- Purpose: hold a servo motor's encoder board square to the shaft and centred on it within 0.2 mm.
- Datum: the rear face of a flat disc, 1.21 mm thick, that lies on the motor housing. Three 4.6 mm holes pass through it, 20.5 mm from the axis and 120° apart, and go on 1 mm into the housing. M2.5 threads follow below them.
- Board: 49 mm across, 1.2 mm thick, with 2.7 mm holes in line with those threads. Its underside belongs 3.3 mm above the datum and carries a 1.2 mm high sensor in the middle.
- Shaft magnet: ends 1.1 mm above the datum, on a turning hexagon 12.8 mm over its corners.
- Load: the disc is pushed back with 100 N, which this part passes to the screws.
- Room: 28 mm from the axis. About 100 °C.
- 20,000 needed each year.

The sensor gap depends on one height, so a single moulding sets it. PPS-GF40 keeps its shape at 100 °C under screw load.

Three posts, 6.4 mm in diameter and 3.3 mm high, carry the board and leave 2.2 mm above the magnet: 1.2 for the sensor, 1.0 of air. Screws pass through 2.7 mm holes in the posts, so the clamping force and the 100 N run straight through them.

Below each post a 4.5 mm pilot, 2 mm long, goes through the disc and 0.79 mm into the housing. Beside each post a claw, 5 mm wide, rises round the board's rim on a 49.1 mm circle. The board has 0.05 mm of play a side in the claws. Draft narrows the pilots to 4.46 mm where they enter the housing's 4.6 mm holes, which leaves 0.07 mm a side there. That makes 0.12 mm in all, within the 0.2 mm allowed.

A ring, 46 × 36 mm and 1.4 mm thick, joins the posts. It leaves the middle open for magnet and sensor. The mould parts at the ring's underside, and the posts, the pilots and the claws' outsides have 1° of draft.

CAD program (FreeCAD, mm):

```python
"""Encoder frame."""

import math
import FreeCAD as App
import Part
from FreeCAD import Vector

CLEAR = {2: 2.2, 2.5: 2.7, 3: 3.4, 4: 4.5}
BOARD_D, BOARD_T, BOARD_SCREW_R, BOARD_SCREW_ANGLE = 49, 1.2, 20.5, 105
POST_D = 6.4
POST_H = 3.3
POST_PILOT = (4.5, 2)
FRAME_BORE, FRAME_T, CLAW_T, CLAW_W = 36, 1.4, 1.3, 5
MOULD_DRAFT = 1

UP, DOWN = Vector(0, 0, 1), Vector(0, 0, -1)


def polar(r, angle):
    return r * math.cos(math.radians(angle)), r * math.sin(math.radians(angle))


def around(r, count, first=0):
    return [polar(r, first + k * 360 / count) for k in range(count)]


BOARD_SCREWS = around(BOARD_SCREW_R, 3, BOARD_SCREW_ANGLE)


def inset(h):
    return h * math.tan(math.radians(MOULD_DRAFT))


def claw_outline(z):
    x, dx, dy = BOARD_D / 2 - 1, 1 + CLAW_T - inset(z), CLAW_W / 2 - inset(z)
    return Part.makePolygon([
        Vector(x - dx, -dy, z),
        Vector(x + dx, -dy, z),
        Vector(x + dx, dy, z),
        Vector(x - dx, dy, z),
        Vector(x - dx, -dy, z),
    ])


def drafted_posts(d, h, direction):
    return [Part.makeCone(d / 2, d / 2 - inset(h), h, Vector(x, y, 0), direction) for x, y in BOARD_SCREWS]


claw = Part.makeLoft([claw_outline(0), claw_outline(POST_H + BOARD_T)], True, True)
board = Part.makeCylinder((BOARD_D + 0.1) / 2, BOARD_T, Vector(0, 0, POST_H))
claw = claw.cut(board)
claws = [claw.rotated(Vector(0, 0, 0), UP, BOARD_SCREW_ANGLE + k * 120) for k in range(3)]

frame = Part.makeCylinder((BOARD_D - 3) / 2, FRAME_T).cut(Part.makeCylinder(FRAME_BORE / 2, FRAME_T))
posts = drafted_posts(POST_D, POST_H, UP)
pilots = drafted_posts(POST_PILOT[0], POST_PILOT[1], DOWN)
part = frame.multiFuse(claws + posts + pilots).removeSplitter()

holes = [
    Part.makeCylinder(CLEAR[2.5] / 2, POST_H + POST_PILOT[1], Vector(x, y, -POST_PILOT[1]))
    for x, y in BOARD_SCREWS
]
result = part.cut(holes).removeSplitter()
Part.show(result)
```
